One side wall of a winch drum guides a 50 mm strap, wound up to 61 mm radius, and passes 110 N m from a toothed ring to a welded steel hub of 22 mm diameter. The ring, 6 mm thick with a 90 mm bore and tips at 69.4 mm radius, lies flat against it on six 5 mm rivets at 57 mm radius, whose heads, 8 mm across and 2 mm high, are on the strap's side and must not catch it. A pinion meshes with the ring, reaching in to 63.7 mm from the drum's axis, and with all end play its teeth can pass 0.4 mm beyond the ring's seating face. The strap's 10 mm pin is pushed in from the side at 23.5 mm radius and must then slide down to the hub. Outdoors; 50,000 a year.

The rivet heads and the pinion decide the section. In a 2 mm S355 blank, the band that carries the ring is pressed 2 mm towards the ring. The heads then lie in a channel, level with the face that guides the strap. Outside that band the sheet steps back again, so the pinion's teeth stay clear; a flat flange would rub on them at the ends of the play.

The rim's radius of 70.5 mm covers the tooth tips and keeps the strap's edge out of them. Slopes are shallow and blended at 4 mm, so one press die forms them.

A slot 11 mm wide runs from the hub's hole to a round end centred at 23.5 mm radius for the strap's pin, and so reaches out to 29 mm. It leaves about 57 mm of edge to weld. With a 2 mm leg, 110 N m at 11 mm radius loads that weld to about 125 MPa, which is why this is S355 and not soft sheet.

The part in OpenSCAD (millimetres):

```openscad
// Gear flange.

$fn = 96;

RIVET_TURN = 42;
FLANGE_T = 2;
FLANGE_R = 70.5;
GEAR_FLANGE = [[0, 0], [12.5, 0], [15, -2], [41, -2], [44.5, 0], [61.5, 0], [65, -2], [80, -2]];
FLANGE_BLEND = 4;
BEND_STEPS = 4;
STRAP_PIN = 10;  // comes with the strap: ISO 2340 B 10 x 75 of tempered C45 with split pins, or an M10 x 70 bolt of class 10.9
STRAP_SLOT_W = STRAP_PIN + 1;
STRAP_SLOT_R = 23.5;  // the pin goes in from the side at this radius and slides down onto the hub
STRAP_SLOT_ANGLE = 310;
HUB_HOLE = 22.1;
RIVETS = 6;
RIVET_R = 57;
RIVET_HOLE = 5.1;

function reversed(points) = [for (i = [len(points) - 1 : -1 : 0]) points[i]];

function direction(from, to) = atan2(to[1] - from[1], to[0] - from[0]);

// The points of each bend's arc, at a rise above the sheet's lower face.
function bends(section, rise) = [
    for (i = [1 : len(section) - 2])
        let (
            a0 = direction(section[i - 1], section[i]),
            a1 = direction(section[i], section[i + 1]),
            half = (a1 - a0) / 2,
            middle = (a0 + a1) / 2,
            side = half > 0 ? 1 : -1,
            centre = section[i] + side * FLANGE_BLEND / cos(half) * [-sin(middle), cos(middle)],
            r = FLANGE_BLEND - side * rise
        )
        for (k = [0 : BEND_STEPS])
            let (a = a0 + (a1 - a0) * k / BEND_STEPS - side * 90)
            centre + r * [cos(a), sin(a)]
];

// A round pressing of FLANGE_T above the given line, trimmed to a radius.
module dished(section, radius) {
    first = section[0];
    last = section[len(section) - 1];
    rotate_extrude($fn = 180)
        intersection() {
            polygon(concat(
                [first],
                bends(section, 0),
                [last, last + [0, FLANGE_T]],
                reversed(bends(section, FLANGE_T)),
                [first + [0, FLANGE_T]]
            ));
            translate([0, -20])
                square([radius, 40]);
        }
}

// A flange's hole for the hub, with the slot for the strap's pin.
module hub_hole() {
    rotate([0, 0, STRAP_SLOT_ANGLE])
        linear_extrude(height = 4 * FLANGE_T, center = true)
            offset(r = -FLANGE_T / 2)
                offset(delta = FLANGE_T / 2)
                    union() {
                        circle(d = HUB_HOLE);
                        hull() {
                            circle(d = STRAP_SLOT_W);
                            translate([STRAP_SLOT_R, 0])
                                circle(d = STRAP_SLOT_W);
                        }
                    }
}

module rivet_holes() {
    for (i = [0 : RIVETS - 1])
        rotate([0, 0, RIVET_TURN + i * 360 / RIVETS])
            translate([RIVET_R, 0, 0])
                cylinder(h = 4 * FLANGE_T, d = RIVET_HOLE, center = true);
}

difference() {
    dished(GEAR_FLANGE, FLANGE_R);
    hub_hole();
    rivet_holes();
}
```
